A navigation lidar rides in a plastic pod in front of a robot's mast top. This arm holds the pod.

Positions from the lidar's axis (rearward positive), heights from the pod's underside:
- The mast's top bar has its face at −32 and its front edge at +100, with M6 threads at ±40 across, +142.
- The lidar is held by four M5 screws on a 36 mm square. Its plug, 16 mm across, comes down in the middle.
- A camera hangs under the arm at −97, from M4 screws at ±30 across.
- A radio antenna has an M10 stud at 38 to the right as seen from the front, −60.
- The pod's floor has a moulding stub, up to 10 mm across, at −55 on the centre line.

The pod weighs 2 kg with its devices, centred about 30 mm ahead of the lidar's axis. Its weight may tilt the lidar by 0.1° at most. 200 robots a year, one arm each.

The arm is a short cantilever with a step in it, so one strip of S355 with two bends makes it. It is 5 mm thick and 120 wide. The pod's 20 N acts 172 mm from the mast screws, and the lidar's axis lies 142 mm from them, so the lidar tilts by 20 × 142 × (172 − 142 / 2) / (210,000 × 1250) = 0.0011 rad, or 0.06°. The arm's own 12 N, spread along its length, adds 0.03°. That makes 0.09°, within the 0.1° allowed.

Its upper face is level under the pod from −115 to +58. It then slopes down 27 mm and ends in a foot on the top bar. The slope ends at +112, behind the bar's front edge, so the foot lies flat. Both bends have an inside radius of 6.

All devices bolt to the steel, and the plastic floor is only clamped between. The holes are cut with the outline: four of 5.5 for the lidar, 22 for its plug, 4.5 for the camera, 11 for the antenna and 6.6 for the foot. One more of 12 clears the moulding stub, so the pod sits flat without trimming.

The model, in FreeCAD:

```python
"""Pod arm."""

import FreeCAD as App
import Part
from FreeCAD import Vector
import math

SIDES = (1, -1)
CLEAR = {3: 3.4, 4: 4.5, 5: 5.5, 6: 6.6, 8: 9, 10: 11, 12: 13}  # clearance holes
MAST_TOP = 1602
TOP_T = 20
TOP_MID_Y = 418
POD_Z = 1654
LIDAR_Y = 260
LIDAR_SCREWS = 36
POD_GATE, GATE_RELIEF = (0, -55), 12  # the shell's sprue, from the lidar's axis, and the hole in the arm that clears its stub
ARM_W, ARM_T, ARM_FROM, ARM_KNEES, ARM_SCREW = 120, 5, 145, (318, 372), (40, 402)
CAMERA_Y, CAMERA_SCREWS = 163, 60
ANTENNA_AT = (38, 200)
ANTENNA_STUD = 10
DOWN = Vector(0, 0, -1)


def grid(across, up):
    return [(a * across / 2, b * up / 2) for b in SIDES for a in SIDES]


def parallel(path, by):
    """The open path that runs to the right of the given one."""
    ways = [(b - a).normalize() for a, b in zip(path, path[1:])]
    sides = [Vector(0, w.z, -w.y) for w in ways]
    mitres = [sides[0], *[(a + b) * (1 / (1 + a.dot(b))) for a, b in zip(sides, sides[1:])], sides[-1]]
    return [p + m * by for p, m in zip(path, mitres)]


def outline(points, radii):
    """A polygon, each corner rounded by its radius."""
    corners = []
    for i, (point, radius) in enumerate(zip(points, radii)):
        if not radius:
            corners.append([point])
            continue
        a = (points[i - 1] - point).normalize()
        b = (points[(i + 1) % len(points)] - point).normalize()
        half = a.getAngle(b) / 2
        reach = radius / math.tan(half)
        middle = point + (a + b).normalize() * (radius / math.sin(half) - radius)
        corners.append([point + a * reach, middle, point + b * reach])
    edges = []
    for corner, following in zip(corners, corners[1:] + corners[:1]):
        if len(corner) == 3:
            edges.append(Part.Arc(*corner).toShape())
        edges.append(Part.LineSegment(corner[-1], following[0]).toShape())
    return Part.Face(Part.Wire(edges))


def folded(path, thickness, radii):
    """The section of a bent sheet that lies to the right of path, with the inner radius of each bend."""
    rights = [(b - a).cross(c - b).x < 0 for a, b, c in zip(path, path[1:], path[2:])]
    near = [0, *[r + thickness * right for r, right in zip(radii, rights)], 0]
    far = [0, *[r + thickness * (not right) for r, right in zip(radii, rights)], 0]
    return outline([*path, *parallel(path, thickness)[::-1]], near + far[::-1])


def drill(d, depth, *points):
    """Round bars that start at points and run down."""
    return [Part.makeCylinder(d / 2, depth, Vector(*p), DOWN) for p in points]


def at_z(points, z):
    return [(x, y, z) for x, y in points]


foot = MAST_TOP + TOP_T + ARM_T
path = [(ARM_FROM, POD_Z), (ARM_KNEES[0], POD_Z), (ARM_KNEES[1], foot), (TOP_MID_Y, foot)]
section = folded([Vector(-ARM_W / 2, y - LIDAR_Y, z - POD_Z) for y, z in path], ARM_T, [6, 6])
arm = section.extrude(Vector(ARM_W, 0, 0))
holes = [
    *drill(CLEAR[5], ARM_T, *at_z(grid(LIDAR_SCREWS, LIDAR_SCREWS), 0)),
    *drill(CLEAR[4], ARM_T, *[(s * CAMERA_SCREWS / 2, CAMERA_Y - LIDAR_Y, 0) for s in SIDES]),
    *drill(22, ARM_T, (0, 0, 0)),
    *drill(GATE_RELIEF, ARM_T, (*POD_GATE, 0)),
    *drill(CLEAR[ANTENNA_STUD], ARM_T, (ANTENNA_AT[0], ANTENNA_AT[1] - LIDAR_Y, 0)),
    *drill(CLEAR[6], ARM_T, *[(s * ARM_SCREW[0], ARM_SCREW[1] - LIDAR_Y, foot - POD_Z) for s in SIDES]),
]

result = arm.cut(holes)
Part.show(result)
```
